The piece that the helmsman's gloved thumb presses on a boat's switch. Datum: the pivot axis, x along it, y up the panel, z outwards.

- Rocks ±9° and must itself end the swing on a flat flange, 24.5 x 50.5 mm, 3.1 mm below the pivot.
- Drives a stem through its 7 mm square socket (1.2 mm corners), open at z = 5.4, floor at 1.8.
- Is held by a 2 mm pin whose ends reach x = ±11, and can be prised off.
- Clears two ears that rise to z = 3 within x = ±7.5, y = ±3.
- Carries a translucent bar lens, 14.5 x 1.5 mm, at y = 10.25, with a 1 mm rim that is fitted from below.
- Neighbouring rockers at 26 mm.
- Pressed face at least 20 x 45 mm, with grip at both ends.
- 100 N push; sun and spray.

Polycarbonate is tough enough for a 100 N push, and the lens can be welded into it. The cap is injection moulded, with two side pins for the pivot holes.

It measures 23.5 x 50.5 mm, which leaves 2.5 mm between neighbours. The roof is 1.8 mm thick and the skirts 1.2 mm. The rim is a shallow vee, so the cap can rock until one end lands on the flange at 9°.

A hollow spigot, 6.8 mm square, drives the stem. The skirts spring over the pin, whose ends enter their 2.2 mm holes by about 0.5 mm. Lead-in chamfers help the cap on, and chamfers in the holes let it be prised off.

Each end has three grooves, 0.6 mm deep, for grip. The lens comes up through the innermost groove of the upper band, from a seat moulded under the roof.

The part in FreeCAD (millimetres):

```python
"""Rocker cap."""

import FreeCAD as App
import Part
from FreeCAD import Vector
from math import cos, radians, tan

DRAFT = 1
LONG_DRAFT = 0.6
ROOT_R = 0.5
PLAY = 0.2  # across a moulded seat
CAP_W, CAP_L, CAP_R, CAP_EDGE = 23.5, 50.5, 3, 0.7
CROWN, KNEE, CAP_END = 8, (17, 5.5), 3.8  # heights of the curved face
CROWN_R = (KNEE[0] ** 2 + (CROWN - KNEE[1]) ** 2) / (2 * (CROWN - KNEE[1]))
CAP_ROOF, CAP_SKIRT, CAP_KEEL, RELEASE = 1.8, 1.2, 2.6, 0.25
GRIP_AT, GRIP_PITCH, GRIP_R, GRIP_DEPTH = 13, 2.75, 1.15, 0.6
LENS_W, LENS_H, LENS_Y = 14.5, 1.5, GRIP_AT - GRIP_PITCH
LENS_SEAT = 4.6
FLANGE_TOP = 3
PIN_D = 2
PIN_HOLE = PIN_D + PLAY
SWING = 9
PIVOT_Z = 6.1
SOCKET = 7
SOCKET_Z = 1.8
CAP_RIM = CAP_L / 2 * tan(radians(SWING)) - (PIVOT_Z - FLANGE_TOP) / cos(radians(SWING))  # the cap's ends stop on the flange

X, Z = Vector(1, 0, 0), Vector(0, 0, 1)


def joined(arcs):
    """A closed outline of arcs with straight lines between them."""
    edges = []
    for last, arc in zip(arcs[-1:] + arcs[:-1], arcs):
        edges += [Part.makeLine(last.Vertexes[-1].Point, arc.Vertexes[0].Point), arc]
    return Part.Wire(edges)


def rectangle(w, l, z, at, r):
    """The outline of a rectangle w x l at z, with corners rounded to r."""
    corners = [Vector(at[0] + x, at[1] + y, z) for x, y in both_sides([(w / 2 - r, r - l / 2), (w / 2 - r, l / 2 - r)])]
    if r:
        return joined([Part.makeCircle(r, c, Z, a, a + 90) for c, a in zip(corners, (270, 0, 90, 180))])
    return Part.makePolygon(corners + corners[:1])


def pad(w, l, z0, z1, at=(0, 0), r=0, draft=0):
    """A rectangle w x l at z0, extruded to z1 and narrowing that way by the draft."""
    inset = abs(z1 - z0) * tan(radians(draft))
    start = rectangle(w, l, z0, at, r)
    end = rectangle(w - 2 * inset, l - 2 * inset, z1, at, r - inset if r else 0)
    return Part.makeLoft([start, end], True, True)


def both_sides(right):
    """The corners of a symmetric outline, from those up its right side."""
    return [*right, *((-x, y) for x, y in reversed(right))]


def crown_z(y, lift=0):
    """The height of the crown at y, or of an arc that lies outside it by the lift."""
    return CROWN - CROWN_R + ((CROWN_R + lift) ** 2 - y ** 2) ** 0.5


def cap_side(drop=0):
    """The cap seen from the side, or the room under its roof; the rim is a vee, to let it rock."""
    knee, tip = Vector(0, *KNEE), Vector(0, CAP_L / 2, CAP_END)
    crown = Part.Arc(Vector(0, -knee.y, knee.z), Vector(0, 0, CROWN), knee).toShape()

    # a slightly hollow finger pad, tangent to the crown
    normal = (knee - Vector(0, 0, CROWN - CROWN_R)).normalize()
    chord = tip - knee
    hollow_r = chord.Length ** 2 / (2 * chord.dot(normal))
    centre = knee + normal * hollow_r
    middle = centre + ((knee + tip) * 0.5 - centre).normalize() * hollow_r
    right, left = (
        Part.Arc(*(Vector(0, s * p.y, p.z) for p in (knee, middle, tip))).toShape()
        for s in (1, -1)
    )

    rim = Part.makePolygon([
        tip,
        Vector(0, CAP_L / 2, CAP_RIM),
        Vector(0, PIN_D, -CAP_KEEL),
        Vector(0, -PIN_D, -CAP_KEEL),
        Vector(0, -CAP_L / 2, CAP_RIM),
        Vector(0, -CAP_L / 2, CAP_END),
    ])
    side = Part.Face(Part.Wire([crown, right, *rim.Edges, left]))
    return side.translated(Vector(-CAP_W, 0, -drop)).extrude(X * (2 * CAP_W))


def shoulder(body, z):
    """The edge round the curved face, which lies above z."""
    return [
        e for e in body.Edges
        if min(v.Z for v in e.Vertexes) > z - 0.1
        and (abs(e.CenterOfMass.x) > CAP_W / 4 or abs(e.CenterOfMass.y) > KNEE[0] + 1)
    ]


def cross_bore(r, y=0, z=0):
    """A cylinder right across the cap."""
    return Part.makeCylinder(r, 2 * CAP_W, Vector(-CAP_W, y, z), X)


grooves = [(y, crown_z(y, GRIP_R - GRIP_DEPTH)) for y in (s * (GRIP_AT + k * GRIP_PITCH) for s in (-1, 1) for k in (-1, 0, 1))]
inner = CAP_W / 2 - CAP_SKIRT

room = pad(2 * inner, CAP_L - 2 * CAP_SKIRT, -CAP_KEEL, CROWN, r=CAP_R - CAP_SKIRT, draft=DRAFT).common(cap_side(CAP_ROOF))
room = room.makeFillet(ROOT_R, shoulder(room, CAP_END - CAP_ROOF))

cap = pad(CAP_W, CAP_L, -CAP_KEEL, CROWN + 1, r=CAP_R, draft=DRAFT).common(cap_side())
cap = cap.makeFillet(CAP_EDGE, shoulder(cap, CAP_END)).cut(room)

for y, z in grooves:
    cap = cap.cut(cross_bore(GRIP_R, y, z))
cap = cap.cut(cross_bore(PIN_HOLE / 2))  # clips over the pin's ends

# lead-in for the pin
lead_in = both_sides([(inner + 0.7, -CAP_KEEL), (inner - 0.1, -PIN_D / 2 - 0.5)])
reach = PIN_D / 2 + 0.3
lead_in = Part.makePolygon([Vector(x, -reach, z) for x, z in lead_in + lead_in[:1]])
cap = cap.cut(Part.Face(lead_in).extrude(Vector(0, 2 * reach, 0)))

# chamfers in the holes let the cap be prised off the pin
mouth = inner - CAP_KEEL * tan(radians(DRAFT))
release = both_sides([(mouth + RELEASE, 0), (mouth + RELEASE, PIN_HOLE / 2), (mouth - RELEASE, PIN_HOLE / 2 + 2 * RELEASE)])
release = Part.makePolygon([Vector(x, y, 0) for x, y in release + release[:1]])
cap = cap.cut(Part.Face(release).revolve(Vector(0, 0, 0), X, 360))

cap = cap.fuse(pad(SOCKET - PLAY, SOCKET - PLAY, CROWN - CAP_ROOF + 0.2, SOCKET_Z, r=1.2, draft=LONG_DRAFT))  # drives the stem
cap = cap.cut(pad(SOCKET - 2.6, SOCKET - 2.6, SOCKET_Z, CROWN - CAP_ROOF, draft=LONG_DRAFT))

cap = cap.fuse(pad(LENS_W + 3, LENS_H + 3, LENS_SEAT + 1.2, LENS_SEAT, (0, LENS_Y), r=1, draft=DRAFT))  # seat of the lens
slot_r = (LENS_H + PLAY) / 2
slot_x = (LENS_W + PLAY) / 2 - slot_r
slot = joined([
    Part.makeCircle(slot_r, Vector(slot_x, LENS_Y, LENS_SEAT), Z, -90, 90),
    Part.makeCircle(slot_r, Vector(-slot_x, LENS_Y, LENS_SEAT), Z, 90, 270),
])
cap = cap.cut(Part.Face(slot).extrude(Z * CROWN))

result = cap.removeSplitter()
Part.show(result)
```
